Please design the holder for a travel limit switch on a rail carriage.

The datum is the top of a steel cam beside the rail, at the middle of its 50 mm width. The switch stands upright over that point and looks down. It is an M12x1 barrel with 8 mm range, and should sit 3 mm above the cam. It has 38 mm of thread below its lock nut, and 22 mm above for the nut and cable.

The carriage offers one vertical steel wall, whose face is 20 mm to the side of the switch's axis. Its lower edge is 75 mm above the cam. The cam passes underneath at 0.5 m/s, and the holder must not touch it.

The only loads are vibration and a fitter's spanner. Dusty indoor air. Three a machine, 180 a year.

The switch has to sit lower than the wall that carries it, so the bracket hangs below the wall's edge.

It is an L in 4 mm S235, 40 mm wide, laser cut and bent once with a 5 mm inside radius. The foot's top lies 41 mm above the cam: 38 mm of barrel and a 3 mm gap. Its underside clears the cam by 37 mm.

The upright is 64 mm high overall. It laps the wall by 26 mm, enough for a weld down each side, and its outer face lies flat on the wall.

The foot is tapped M12x1. Four millimetres give four turns, so the gap is set by turning the barrel and held by one lock nut on top. A plain hole would need a second nut underneath.

The model, in FreeCAD:

```python
"""Switch bracket. Holds a travel switch over the cams beside the rail.

The origin is on the switch's axis at the top of the foot, 41 above the cam; x points away from the wall, z up.
"""

import math
import FreeCAD as App
import Part
from FreeCAD import Vector

SWITCH_D = 12
BEAM_SIZE = 150
BEAM_L = 2640
SIDE_BEAM_X = BEAM_L / 2 - BEAM_SIZE
TRAVEL_SWITCH_X = 1150
SWITCH_BRACKET_T = 4


def hole(shape, d, start, way, depth):
    return shape.cut(Part.makeCylinder(d / 2, depth, start, way))


def fold(wall, top, low, end, thickness, width):
    """A strip down the wall and out along the foot, bent to an inside radius of 1.25 thicknesses."""
    inside = thickness * 1.25
    outside = thickness * 2.25
    y = -width / 2
    face_x, face_z = wall + thickness, low + thickness
    centre = Vector(wall + outside, y, low + outside)
    diagonal = Vector(-math.sqrt(0.5), 0, -math.sqrt(0.5))

    a = Vector(wall, y, top)
    b = Vector(wall, y, centre.z)
    c = Vector(centre.x, y, low)
    d = Vector(end, y, low)
    e = Vector(end, y, face_z)
    f = Vector(centre.x, y, face_z)
    g = Vector(face_x, y, centre.z)
    h = Vector(face_x, y, top)
    section = Part.Wire([
        Part.LineSegment(a, b).toShape(),
        Part.Arc(b, centre + diagonal * outside, c).toShape(),
        Part.LineSegment(c, d).toShape(),
        Part.LineSegment(d, e).toShape(),
        Part.LineSegment(e, f).toShape(),
        Part.Arc(f, centre + diagonal * inside, g).toShape(),
        Part.LineSegment(g, h).toShape(),
        Part.LineSegment(h, a).toShape(),
    ])
    return Part.Face(section).extrude(Vector(0, width, 0))


wall, low = TRAVEL_SWITCH_X - SIDE_BEAM_X, -SWITCH_BRACKET_T
piece = fold(wall, 60, low, 20, SWITCH_BRACKET_T, 40)
piece = hole(piece, SWITCH_D, Vector(0, 0, 0), Vector(0, 0, -1), SWITCH_BRACKET_T)

result = piece
Part.show(result)
```
